Design the cylinder body under a gripper's head, 60 a year, at 8 bar. Datum: the piston's axis and the top face, where the head sits.

The head's four M5 screws come down at ±18 mm across and ±20 mm fore and aft, reaching 7.5 mm in. Two 4 mm dowels, 4 mm proud, locate it at (24.5, 13) and (-24.5, -13) mm.

A gland fills the top. Its flange is 45.8 mm wide and 4 mm thick, then it is 42 mm wide with an O-ring down to 16 mm, then 30 mm wide to 28 mm. Below it a 40 mm piston, 18 mm high, travels 18 mm. Its rubber seal comes up to 29.5 mm below the datum. A 10 mm screw head hangs 6 mm beneath it.

Air enters by G1/8 ports on the left. Magnetic switches may later be fitted in front, near the piston. A plate, to which the head is screwed, stands 29 mm behind the axis. Room ends 95 mm down. Keep it light.

Gland, piston and travel put the bore's floor 28 + 18 + 18 = 64 mm down. Below it a 20 mm sump takes the screw's head and lets air under a resting piston. The block is therefore 84 mm high. It is 58 mm wide, but a block 58 mm square would leave 29 - 58 / 2 = 0 mm to the plate behind, and a back that comes out slightly proud would keep the head from seating there. So the back is set 0.3 mm lower, 28.7 mm from the axis, and the block is 29 + 28.7 = 57.7 mm deep.

Aluminium 6061 is light and lets a magnet be read through the wall. The block is milled; bore and gland seat are turned in one chucking and the bore is honed, with a 40.6 mm run-out at the floor. Anodising gives the seal a wearing surface.

The upper port would cut the piston's seal if it opened in the 40 mm bore. The bore therefore widens to 42 mm, starting 29.25 mm down, just above the seal's highest point, and the port ends in the wider part.

A pocket in front, 37 mm wide and 62 mm high, takes switches. Its convex floor follows the bore and leaves 5 mm of wall, or 4 mm beside the wider part, where the hoop stress is 0.8 × 21 / 4 = 4.2 MPa.

The part in CadQuery (millimetres):

```python
"""Gripper cylinder. The origin is on the axis at the underside, 84 mm below the brief's datum; x runs right, y back and z up."""

from math import radians, tan
import cadquery as cq

TOP = (0, 0, 1)
BOTTOM = (0, 0, -1)
FRONT = (0, -1, 0)
LEFT = (-1, 0, 0)
RIGHT = (1, 0, 0)
SIDES = (-1, 1)

G18, PORT_DEPTH = 9.73, 9.5  # G1/8 port, ISO 1179-1
PITCH = {2: 0.4, 3: 0.5, 4: 0.7, 5: 0.8, 6: 1, 8: 1.25, 10: 1.5, G18: 0.907}
TAP_DRILL = {2: 1.6, 3: 2.5, 4: 3.3, 5: 4.2, 6: 5, 8: 6.8, 10: 8.5, G18: 8.8}
DRILL_POINT = 140
TAP_RUN_OUT = 1.6  # pitches drilled past a blind thread
REAM_STOCK, REAM_RUN_OUT = 0.2, 1
LEAD_IN = 0.5
RAMP_L, RAMP_SLOPE = 2, tan(radians(20))  # lead-in that an O-ring passes, ISO 3601-2
BODY_W, BODY_H, BODY_CHAMFER = 58, 84, 1.2
BODY_BACK_RELIEF = 0.3  # keeps the back clear of the plate, so the head seats there
GRIP_BORE, GRIP_FLOOR = 40, 20  # honed to Ra 0.4
RUN_OUT_D, RUN_OUT_L = 40.6, 3  # for the hone
GLAND_SEAT_D, GLAND_SEAT_Z = 42, 57.5  # the opening port ends in this wider part, so the piston seal passes clear of it
SUMP_D, SUMP_FLOOR = 20, 7
GLAND_FLANGE_D, GLAND_FLANGE_T = 46, 4
POCKET_W, POCKET_Z, POCKET_R, POCKET_WALL_R = 37, (10, 72), 2, 25
POCKET_DEPTH = 9  # flat lands beside the convex floor
BODY_SCREW_XY = [(sx * 18, sy * 20) for sx in SIDES for sy in SIDES]
BODY_DOWEL_XY = [(s * 24.5, s * 13) for s in SIDES]
BODY_DOWEL_D, BODY_DOWEL_PRESS = 4, 0.01
CLOSE_PORT, OPEN_PORT = (-BODY_W / 2, -3, 14), (-BODY_W / 2, 0, 63)


def core_size(d, depth, kind, through):
    """Diameter and depth of the drilling that a hole starts from."""
    if kind == "tapped":
        return TAP_DRILL[d], depth + (0 if through else TAP_RUN_OUT * PITCH[d])
    if kind == "reamed":
        return round(d - REAM_STOCK, 1), depth + (0 if through else REAM_RUN_OUT)
    return d, depth


def point_length(d):
    return d / 2 / tan(radians(DRILL_POINT / 2))


def turned(profile):
    """Revolves a half section of (diameter, z) about z."""
    return (
        cq.Workplane("XZ")
        .polyline([(d / 2, z) for d, z in profile])
        .close()
        .revolve(360, (0, 0, 0), (0, 1, 0))
    )


def drilling(d, depth, pointed=True):
    tip = point_length(d) if pointed else 0
    return turned([(0, 0), (d, 0), (d, -depth), (0, -depth - tip)])


def holes(side, at, d, depth, kind="drilled", through=False, onward=None):
    """Equal holes that enter the face looking toward side. kind: drilled, tapped or reamed.

    onward is a smaller drilling that runs on: diameter, depth.
    """
    tool = drilling(*core_size(d, depth, kind, through), pointed=not through)
    if kind in ("tapped", "reamed"):
        tool = tool.union(drilling(d, depth, pointed=False))
    if kind == "reamed":
        tool = tool.union(turned([(0, 0), (d + 2 * LEAD_IN, 0), (d, -LEAD_IN), (0, -LEAD_IN)]))
    if onward:
        tool = tool.union(drilling(*onward))
    places = [cq.Location(cq.Plane(origin=p, normal=side)) for p in at]
    return cq.Compound.makeCompound([tool.val().moved(place) for place in places])


BODY_SUMP = holes(TOP, [(0, 0, GRIP_FLOOR)], SUMP_D, GRIP_FLOOR - SUMP_FLOOR - 2)
BODY_THREADS = holes(TOP, [(x, y, BODY_H) for x, y in BODY_SCREW_XY], 5, 8.8, "tapped")
BODY_DOWELS = holes(TOP, [(x, y, BODY_H) for x, y in BODY_DOWEL_XY], BODY_DOWEL_D - BODY_DOWEL_PRESS, 6, "reamed")
BODY_CLOSE_PORT = holes(LEFT, [CLOSE_PORT], G18, PORT_DEPTH, "tapped", onward=(5, 22))
BODY_OPEN_PORT = holes(LEFT, [OPEN_PORT], G18, PORT_DEPTH, "tapped", through=True)
BODY_LID_THREADS = holes(FRONT, [(0, -BODY_W / 2, z) for z in (5.5, 76.5)], 3, 5, "tapped")
BODY_LEAD_HOLES = holes(RIGHT, [(BODY_W / 2, -20.5, z) for z in (19, 57)], 5, 11)
BODY_SWITCH_HOLE = holes(RIGHT, [(BODY_W / 2, -23, 47.5)], 4, 11)
BODY_DRAIN = holes(BOTTOM, [(10.5, -25.5, 0)], 3, 11)

GRIP_BORE_TOP = GLAND_SEAT_Z - (GLAND_SEAT_D - GRIP_BORE) / 2 / RAMP_SLOPE
GLAND_SHOULDER_Z = BODY_H - GLAND_FLANGE_T
BODY_MOUTH = [
    (GLAND_FLANGE_D + 2 * LEAD_IN, BODY_H),
    (GLAND_FLANGE_D, BODY_H - LEAD_IN),
    (GLAND_FLANGE_D, GLAND_SHOULDER_Z),
    (GLAND_SEAT_D + 2 * RAMP_L * RAMP_SLOPE, GLAND_SHOULDER_Z),
    (GLAND_SEAT_D, GLAND_SHOULDER_Z - RAMP_L),
    (GLAND_SEAT_D, GLAND_SEAT_Z),
]
BODY_RUN_OUT = [
    (GRIP_BORE, GRIP_FLOOR + RUN_OUT_L + (RUN_OUT_D - GRIP_BORE) / 2 / RAMP_SLOPE),
    (RUN_OUT_D, GRIP_FLOOR + RUN_OUT_L),
    (RUN_OUT_D, GRIP_FLOOR),
]

body = (
    cq.Workplane("XY", origin=(0, -BODY_BACK_RELIEF / 2, 0))
    .box(BODY_W, BODY_W - BODY_BACK_RELIEF, BODY_H, centered=(True, True, False))
    .edges("|Z")
    .chamfer(BODY_CHAMFER)
)

# switch pocket
pocket = (
    cq.Workplane("XZ", origin=(0, -BODY_W / 2, sum(POCKET_Z) / 2))
    .rect(POCKET_W, POCKET_Z[1] - POCKET_Z[0])
    .extrude(-POCKET_DEPTH)
    .edges("|Y")
    .fillet(POCKET_R)
)
bore_wall = cq.Workplane("XY").circle(POCKET_WALL_R).extrude(BODY_H)  # the bore's wall stands in the pocket
bore = turned([(0, BODY_H), *BODY_MOUTH, (GRIP_BORE, GRIP_BORE_TOP), *BODY_RUN_OUT, (0, GRIP_FLOOR)])

result = (
    body.cut(pocket)
    .union(bore_wall)
    .cut(bore)
    .cut(BODY_SUMP)
    .cut(BODY_THREADS)
    .cut(BODY_DOWELS)
    .cut(BODY_CLOSE_PORT)
    .cut(BODY_OPEN_PORT)
    .cut(BODY_LID_THREADS)
    .cut(BODY_LEAD_HOLES)
    .cut(BODY_SWITCH_HOLE)
    .cut(BODY_DRAIN)
)
```
